The axle of a robot's motor wheel stands still while the hub turns round it. Measured from the tyre's middle plane, positive away from the robot, two bearings of 17 mm bore sit at −21 to −11 mm and at 15 to 25 mm. Between them a motor carrier of 20 mm bore, from −1 to 14 mm, must be held against 22 N m. A lip seal runs on 17 mm at −30 to −23 mm. The robot's arm clamps the axle from −78.5 to −38.5 mm, in a half-round groove with a flat 7 mm from the axis. A 7 mm cable has to come in from the arm's end and let its cores out between the inner bearing and the carrier. A kerb strikes the wheel with 4 kN at the middle plane, amid water and salt. The yearly need is 1,200.

Bending at the arm governs. There 4 kN × 38.5 mm acts on a 17 mm section that has lost a flat and a 10 mm bore; 377 mm³ remain, so the stress is 408 MPa. That calls for quenched and tempered 42CrMo4, turned from bar.

The bore takes the 7 mm cable with a seal round it. With the drill's point it ends at −0.2 mm, so the keyway stands over solid steel. An 8 mm cross hole lets the cores out through a 22 mm collar, where the wall is thickest; the collar also locates the inner bearing and the carrier.

A 6 × 6 × 14 key holds the carrier: 22 N m at 10 mm radius is 2.2 kN, or about 90 MPa on the slot's straight flank. The 20.04 mm seat gives a press fit besides.

The seal's track is hardened against wear, the seats are ground, and nickel plating resists the salt.

CAD program (OpenSCAD, mm):

```openscad
// Axle.

$fn = 96;
eps = 0.01;

AXLE_END = -79;
AXLE_FLAT = 7;
AXLE_BORE = 10;
AXLE_DEPTH = 77;
LEAD_D = 8;
LEAD_Z = -6;
AXLE = [[8, AXLE_END], [8.5, AXLE_END + 0.5], [8.5, -11], [11, -11], [11, -1], [10.02, -1],
        [10.02, 14.5], [9.5, 15], [8.5, 15], [8.5, 24.5], [8, 25]];  // the journals are h6 and slide into the bearings
KEY = [14, 6];  // DIN 6885 A 6 x 6 x 14
KEY_Z = 7;
KEY_FLOOR = 6.5;
CAP = [30, 62, 40];

// A blind hole that runs up from the origin and ends in the drill's point.
module drilled(d, depth, angle = 118) {
    rotate_extrude()
        polygon([[0, -eps], [d / 2, -eps], [d / 2, depth], [0, depth + d / 2 / tan(angle / 2)]]);
}

// A slot along y, centred, with its overall length and width.
module slot(length, width) {
    hull()
        for (side = [-1, 1])
            translate([0, side * (length - width) / 2])
                circle(d = width);
}

difference() {
    rotate_extrude()
        polygon(concat([[0, AXLE_END]], AXLE, [[0, AXLE[len(AXLE) - 1][1]]]));

    // bore
    translate([0, 0, AXLE_END])
        drilled(AXLE_BORE, AXLE_DEPTH, 140);

    // flat
    translate([AXLE_FLAT, -10, AXLE_END - eps])
        cube([5, 20, CAP[2] + 1 + eps]);

    // keyway
    translate([KEY_FLOOR, 0, KEY_Z])
        rotate([90, 0, 90])
            linear_extrude(5)
                slot(KEY[0], KEY[1]);

    // hole for the lead, from the side into the bore
    translate([0, 0, LEAD_Z])
        rotate([0, 90, 0])
            cylinder(d = LEAD_D, h = 12);
}
```
